- Hollow shaft through the middle of a robot's shoulder joint. It turns with the joint's output, carries the output's encoder ring at its far end and lets the wires through.
- Heights from its end in the output flange:
  - flange: 20 mm bore, 0 to 8, above a 16 mm throat
  - the gear's flexible cup: 20 mm bore, 17.2 to 22.7, to be centred
  - lip seal for a 20 mm shaft, 96.8 to 100.8
  - ball bearing, 20 mm bore, 100.8 to 104.8
  - encoder ring: threaded M20 x 0.5 from 106.1, its lip stops on the shaft's end at 109.6
- The motor's hollow rotor, 22 mm bore, carries the lip seal and the ball bearing, and spins round the shaft at up to 3,000 rpm.
- Inside: three 2.4 mm wires in a row 9.4 mm wide, in a plastic liner of 1 mm wall.
- Only drag and bearing loads; the joint's torque goes another way.
- Grease outside. 2,000 a year.

The shaft has to hold tight at one end and let a cup, a seal and a bearing slide on from the other. So it has two diameters, only 0.04 mm apart: 20.03 mm over the first 8 mm, pressed into the flange, and 19.99 mm from there on. The cup slides over the long part and is centred with 0.01 mm of play.

It is turned from C45 and ground, since seal, cup and bearing all run on or sit on the same surface. But the seal spins with the rotor, and its lip rubs at 3.14 x 0.020 m x 50 turns a second = 3.1 m/s. That needs a track of at least 45 HRC, and unhardened C45 has only about 200 HB, which is under 20 HRC: the lip would wear a groove and let grease past. So the shaft is induction hardened to at least 45 HRC from 95 to 103 mm, which covers the whole seal and ends short of the thread. The hard layer is at least 0.5 mm deep after grinding. Grinding comes last, as the heat warps the tube a little. The bore is 16 mm, level with the flange's throat. A 1 mm liner leaves 14 mm for a 9.4 mm row of wires, which gives them room to sway as the joint twists them. The wall is 2 mm, enough where no joint torque passes.

To the rotor there is 1 mm all round. The length, 109.6 mm, comes from the encoder ring, which screws down until it meets the shaft's end. Both outer edges have 0.3 mm chamfers, so that flange, cup, bearing and encoder ring start easily. For the seal's lip that is too little, and the thread could cut it, so the seal goes on over a thin tapered fitting sleeve.

CAD program (CadQuery, mm):

```python
"""Shoulder output shaft. Its end in the flange lies at z = 2, so heights here are 2 more than the brief's."""

import cadquery as cq

SHAFT_PLAY, SHAFT_GRIP = 0.01, 0.03  # the ground output shaft in the cup, and in its flange
CLAMP_GAP = 0.4  # under clamp ring and retainer, which bear on the output bearing's rings alone; those are sold up to 0.1 under their width
LINING_T = 0.5
DISC_ROOM = 1.5
STANDOFF = 6
READ_HEAD = (4, 5, 1.6)
READ_GAP = 0.8


class Drive:
    """One size of joint drive: the arm's (J1 to J3) or the wrist's (J4 to J6). In the shoulder's two housings the arm's has a longer motor, which lifts all behind it.
    Heights run along its axis, from a datum just inside the housing's output end toward the cap."""

    def __init__(s, name, longer=0):
        def pick(arm, wrist):
            return arm if name == "Arm" else wrist

        # Output bearing
        s.roller = pick((60, 90, 13), (40, 65, 10))  # bore, outside, width
        s.roller_z = pick(3, 2)
        s.roller_top = s.roller_z + s.roller[2]
        s.hub_top = s.roller_top - pick(6, 4)  # flange and retainer share the bearing's bore
        # Output flange and its hollow shaft
        s.shaft_d, s.shaft_bore, s.shaft_z = pick((20, 16, 2), (12, 10, 2))
        s.retainer_t = pick(2.8, 2.2)
        s.retainer_top = s.roller_top + s.retainer_t
        # Strain wave gear, cup set of size 25 or 17
        s.gear_w = pick(10, 6.5)
        s.cup_z = s.retainer_top + CLAMP_GAP
        s.gear_z = s.cup_z + pick(21.8, 21.4)
        s.web_z = s.gear_z + s.gear_w
        # Rotor shaft's bearings
        s.ball = pick((35, 44, 5), (25, 32, 4))
        s.front_z = s.web_z + pick(3, 2.5)
        s.web_top = s.front_z + s.ball[2]
        # Frameless motor
        s.stack, s.overhang = pick((13 + longer, 5.5), (10, 4.5))
        s.stack_z = s.web_top + 1 + s.overhang
        s.winding_top = s.stack_z + s.stack + s.overhang
        # Pin brake
        s.disc_t = pick(1.5, 1)
        s.clutch_z = s.winding_top + pick(0.5, 1)
        s.disc_z = s.clutch_z + LINING_T
        s.disc_top = s.disc_z + s.disc_t
        # Rear bearing seat, encoders and board
        s.seat_z = s.disc_top + DISC_ROOM
        s.seat_t = pick(11, 9.5)
        s.seat_top = s.seat_z + s.seat_t
        s.board_z = s.seat_top + STANDOFF
        s.code_top = s.board_z - READ_HEAD[2] - READ_GAP
        s.shaft_top = s.code_top - 1


SHOULDER = Drive("Arm", longer=10)


def output_shaft(s):
    """A ground tube that is pressed into the flange, centres the cup, and has a thread for the output's encoder ring at its far end."""
    bore, seat, r = s.shaft_bore / 2, (s.shaft_d + SHAFT_GRIP) / 2, (s.shaft_d - SHAFT_PLAY) / 2
    chamfer = 0.3
    return (
        cq.Workplane("XZ")
        .polyline([
            (bore, s.shaft_z),
            (seat - chamfer, s.shaft_z),
            (seat, s.shaft_z + chamfer),
            (seat, s.hub_top),
            (r, s.hub_top),
            (r, s.shaft_top - chamfer),
            (r - chamfer, s.shaft_top),
            (bore, s.shaft_top),
        ])
        .close()
        .revolve(360, (0, 0), (0, 1))
    )


# C45; the lip seal's track, z = 97 to 105, is induction hardened to at least 45 HRC before grinding
result = output_shaft(SHOULDER)
```
